A nut on a steel ball screw is locked by an M3 x 2.5 set screw, and this small piece goes between that screw and the M10 x 1 thread, which must stay undamaged so that the nut can be taken off and refitted. It drops in through the set screw's tapped hole, whose core is 2.5 to 2.6 mm wide, and must not tip over inside. From the ball screw's axis, the thread crests lie at 5 mm and the nut's outer surface at 8.5 mm; the set screw should end close to that surface. It pushes with about 1.2 kN, and 3,000 pieces are used a year.

Brass is softer than the screw's thread, so the crests print into the piece and stay whole themselves. It is a plain disc parted from drawn rod, 2.4 mm in diameter, which passes the narrowest core of 2.5.

Thickness does two jobs. At 1.2 mm the diagonal is √(2.4² + 1.2²) = 2.68 mm, more than the widest core of 2.6, so the disc cannot turn on edge. The crests sink in by about 0.1 mm, which leaves more than 1 mm of brass under the set screw.

With the 2.5 mm screw the stack is 3.7 mm in a 3.5 mm wall, so the screw stands 0.2 mm proud before the brass gives. Spread over the disc's 4.5 mm², 1.2 kN is 265 MPa. The ends are alike, so either may face the thread.

The part in FreeCAD (millimetres):

```python
"""Set piece. The end on the thread crests lies on z = 0, which is 5 mm from the ball screw's axis; z points outward."""

import FreeCAD as App
import Part
from FreeCAD import Vector

PAD_D, PAD_T = 2.4, 1.2  # brass set piece on the shaft thread, too long to turn over in the M3 core

pad = Part.makeCylinder(PAD_D / 2, PAD_T)

result = pad
Part.show(result)
```
